Two light tension springs keep a ratchet pawl on its wheel, one on each side, and both need an anchor on the pawl's tail. From the pawl's middle plane, the anchor passes an 8 mm block with a 4.2 mm hole and is held in the 4 mm holes of two 3 mm plates, whose outer faces stand at 7.2 mm; the springs, of 0.7 mm wire with loops 6.4 mm inside, pull at 12 mm on either side with about 2 N each (0.12 N/mm × 18 mm), and the plates of a lever that moves separately begin at 19 mm. The pawl rocks a few degrees at every tooth, in a greased mechanism indoors, and 3,000 anchors are needed a year.

The springs pull with only 2 N each, so strength decides nothing here; the pin must stay put and keep the loops in place. It is cropped and pointed in a header from 23MnB4 wire, knurled by rolling, grooved and zinc plated.

The knurl lies in the middle and is 14.4 mm long, exactly across the outer faces of both plates. At 4.12 mm it grips their 4 mm holes and still passes the block's 4.2 mm hole. The ends are 3.95 mm and enter the plates freely before the knurl bites.

A groove at 12 mm on each side holds a spring's loop. It is 1 mm wide for the 0.7 wire and 2.6 mm in diameter, so the wire sinks in almost to the pin's surface and can't walk off as the pawl rocks. Another 2.5 mm of pin follows outside each groove. The pin is 30 mm long and ends 4 mm short of the lever's plates.

The part in FreeCAD (millimetres):

```python
"""Pawl spring pin."""

import FreeCAD as App
import Part
from FreeCAD import Vector

RUN = 0.05
END_PLAY = 0.2
KNURL = 0.12  # raised on a knurled seat

PLATE = 3  # thickness of each of the pawl's two plates
LINK_T = 8
FORK_IN = LINK_T / 2 + END_PLAY
HOLDING_X = 12
HOLDING_NECK = 2.6


def turned(start, *steps, lead=0.3):
    """Revolves (diameter, length) steps about z from start, with a lead-in at both ends."""
    points, z = [], start
    for d, length in steps:
        points += [(d / 2, z), (d / 2, z + length)]
        z += length
    first, last = points[0][0], points[-1][0]
    points = [(first - lead, start), (first, start + lead), *points[1:-1], (last, z - lead), (last - lead, z)]
    corners = [Vector(r, 0, h) for r, h in [(0, start), *points, (0, z), (0, start)]]
    profile = Part.Face(Part.makePolygon(corners))
    return profile.revolve(Vector(0, 0, 0), Vector(0, 0, 1), 360)


end = [(4 - RUN, HOLDING_X - FORK_IN - PLATE - 0.5), (HOLDING_NECK, 1), (4 - RUN, 2.5)]
pin = turned(-HOLDING_X - 3, *end[::-1], (4 + KNURL, 2 * (FORK_IN + PLATE)), *end)

result = pin
Part.show(result)
```
